- Joins a drone's arm tube to its rotor motor and houses the motor's controller.
- Datum: where the motor's axis (z, up) meets the arm's axis (x, outward).
- Arm tube: 28 mm outside, 1 mm wall, ends at x = -58. A 3 mm cross hole through it at x = -68, along y, must fix the motor's sideways lean.
- Motor: flat face at z = 14, 104 mm across, with a 1 mm locating step of radius 40.9 below it.
- Cover: flat, 102 mm across, at z = -13.5. Six M3 screws run from cover to motor at radius 45, at 30°, 90° and so on.
- Controller on the cover: 74 mm across, 20 mm high. Two 4.5 mm leads and one 3 mm lead arrive through the tube.
- Thrust 108 N along z; torque 3.5 N m. Spray mist.
- 1,200 a year; the tube must be replaceable.

The pod is a ring with a neck, milled in one piece from 6061-T6, so that ring and neck need no joint between them. The ring is 100 mm across with a 2.2 mm wall. Six bosses of 4 mm radius stand inside it for the through screws, and their inner faces also centre the motor's step with 0.1 mm of play.

The neck holds 48 mm of the tube. Thrust bends the tube with 108 N x 106 mm = 11 N m at the neck's mouth, so the grip is long. A 2.5 mm slit along its underside and two M3 pinch screws in a keel close it on the tube, and let go again for a new one. Clamping alone could creep round, so a 3 mm cross hole at x = -68 takes a spring pin that sets the lean.

A 20 mm passage leads the cables into the ring. Three shallow grooves run round most of the outside.

The model, in CadQuery:

```python
"""Motor pod."""

import math
import cadquery as cq

METRIC = {2.5: (0.45, 2.05, 2.9), 3: (0.5, 2.5, 3.4), 4: (0.7, 3.3, 4.5), 5: (0.8, 4.2, 5.5), 6: (1, 5, 6.6)}
BOND = 0.1  # play of a bonded, clamped or screwed tube seat
LEAD_IN = 0.5
OUTER_D = 28
POD_D, POD_WALL, POD_BOTTOM, POD_TOP = 100, 2.2, -13.5, 14
POD_SCREW_R, POD_BOSS_R = 45, 4
POD_RIBS, POD_RIB = (-7, -2, 3), (1.5, 0.8)  # heights; width and depth of the grooves
NECK_D, NECK_END, NECK_ROOT, POD_SEAT, POD_WAY = 32, -106, -56, -58, 20
KEEL_W, KEEL_Z, LOBE_X, LOBE_Z, LOBE_R = 16, -16.5, (-100, -83), -20.5, 4.5
SLIT_W, SLIT_END = 2.5, -68
POD_PIN_X, POD_PIN_D = -68, 3  # a spring pin through neck and tube sets the motor's lean


def polar(r, degrees):
    return r * math.cos(math.radians(degrees)), r * math.sin(math.radians(degrees))


def along_x(d, x0, x1):
    """A cylinder on the X axis."""
    return cq.Workplane("YZ", origin=(x0, 0, 0)).circle(d / 2).extrude(x1 - x0)


def across(d, x, z=0, reach=60):
    """A through hole along Y."""
    return cq.Workplane("XZ", origin=(x, 0, z)).circle(d / 2).extrude(reach, both=True)


def tube_seat(d, mouth, shoulder):
    """A bore on the X axis with a lead-in at its mouth."""
    way = math.copysign(LEAD_IN, shoulder - mouth)
    return (
        cq.Workplane("XY")
        .polyline([(mouth, 0), (mouth, d / 2 + LEAD_IN), (mouth + way, d / 2), (shoulder, d / 2), (shoulder, 0)])
        .close()
        .revolve(360, (0, 0, 0), (1, 0, 0))
    )


RIB_SWEEP, RIB_CUTTER = 132, 20  # each way from the pod's nose


def pod_screws(d, height):
    """A cylinder at each of the pod's screws."""
    return (
        cq.Workplane("XY", origin=(0, 0, POD_BOTTOM))
        .polarArray(POD_SCREW_R, 30, 360, 6)
        .circle(d / 2)
        .extrude(height)
    )


def pod_outline(height):
    return (
        cq.Workplane("XY", origin=(0, 0, POD_BOTTOM))
        .circle(POD_D / 2)
        .extrude(height)
        .center(NECK_ROOT / 2, 0)
        .rect(-NECK_ROOT, NECK_D)
        .extrude(height)
        .edges("|Z")
        .filter(lambda e: NECK_ROOT + 1 < e.Center().x < 0)
        .fillet(10)
    )


def pod_room(height, radius=POD_D / 2 - POD_WALL, boss=POD_BOSS_R):
    """A round room that leaves a boss at each of the pod's screws."""
    return (
        cq.Workplane("XY", origin=(0, 0, POD_BOTTOM))
        .circle(radius)
        .extrude(height)
        .cut(pod_screws(2 * boss, height))
        .edges("|Z")
        .filter(lambda e: abs(e.Center().y) > 1 and math.hypot(e.Center().x, e.Center().y) > radius - 0.01)
        .fillet(5.2)
    )


def keel_profile():
    """From the side: the two lobes of the pinch screws, under the neck."""
    bottom = LOBE_Z - LOBE_R
    return (
        cq.Workplane("XZ")
        .polyline([
            (NECK_END, NECK_D),
            (NECK_END, bottom),
            (LOBE_X[1] + LOBE_R, bottom),
            (LOBE_X[1] + 14, KEEL_Z),
            (NECK_ROOT, KEEL_Z),
            (NECK_ROOT, NECK_D),
        ])
        .close()
        .extrude(NECK_D, both=True)
        .faces("<Z")
        .edges("|Y")
        .fillet(4)
        .edges(cq.selectors.NearestToPointSelector((LOBE_X[1] + 14, 0, KEEL_Z)))
        .fillet(6)
        .cut(across(11, sum(LOBE_X) / 2, bottom - 2))
    )


def rib_groove():
    """An arc-shaped slot around the pod's nose."""
    inner = POD_D / 2 - POD_RIB[1]
    middle, outer = inner + RIB_CUTTER / 2, inner + RIB_CUTTER
    x, y = polar(middle, RIB_SWEEP)
    dx, dy = polar(RIB_CUTTER / 2, RIB_SWEEP + 90)
    return (
        cq.Workplane("XY")
        .moveTo(*polar(inner, -RIB_SWEEP))
        .threePointArc((inner, 0), polar(inner, RIB_SWEEP))
        .threePointArc((x + dx, y + dy), polar(outer, RIB_SWEEP))
        .threePointArc((outer, 0), polar(outer, -RIB_SWEEP))
        .threePointArc((x + dx, -y - dy), polar(inner, -RIB_SWEEP))
        .close()
        .extrude(POD_RIB[0])
    )


neck = (
    cq.Workplane("YZ", origin=(NECK_END, 0, 0))
    .circle(NECK_D / 2)
    .extrude(NECK_ROOT - NECK_END)
    .center(0, (LOBE_Z - LOBE_R) / 2)
    .rect(KEEL_W, LOBE_R - LOBE_Z)
    .extrude(NECK_ROOT - NECK_END)
    .edges("|X")
    .filter(lambda e: LOBE_Z < e.Center().z < -1)
    .fillet(7.2)
    .intersect(keel_profile())
)

height = POD_TOP - POD_BOTTOM
pod = (
    pod_outline(height)
    .cut(pod_room(height))
    .cut(pod_screws(METRIC[3][2], height))
    .union(neck)
)

groove = rib_groove()
for z in POD_RIBS:
    pod = pod.cut(groove.translate((0, 0, z)))

pod = (
    pod.cut(tube_seat(OUTER_D + BOND, NECK_END, POD_SEAT))
    .cut(along_x(POD_WAY, POD_SEAT, -POD_SCREW_R))
    .cut(across(POD_PIN_D, POD_PIN_X))
)

slit = (
    cq.Workplane("XY", origin=(NECK_END, 0, -OUTER_D / 2 + 1))
    .slot2D(2 * (SLIT_END - NECK_END) + SLIT_W, SLIT_W)
    .extrude(-NECK_D)
)
pod = pod.cut(slit)

for x in LOBE_X:
    lobe = cq.Workplane("XZ", origin=(x, 0, LOBE_Z))
    pod = pod.cut(lobe.circle(METRIC[3][2] / 2).extrude(-KEEL_W))
    pod = pod.cut(lobe.circle(3 / 2).extrude(KEEL_W))

result = pod
```
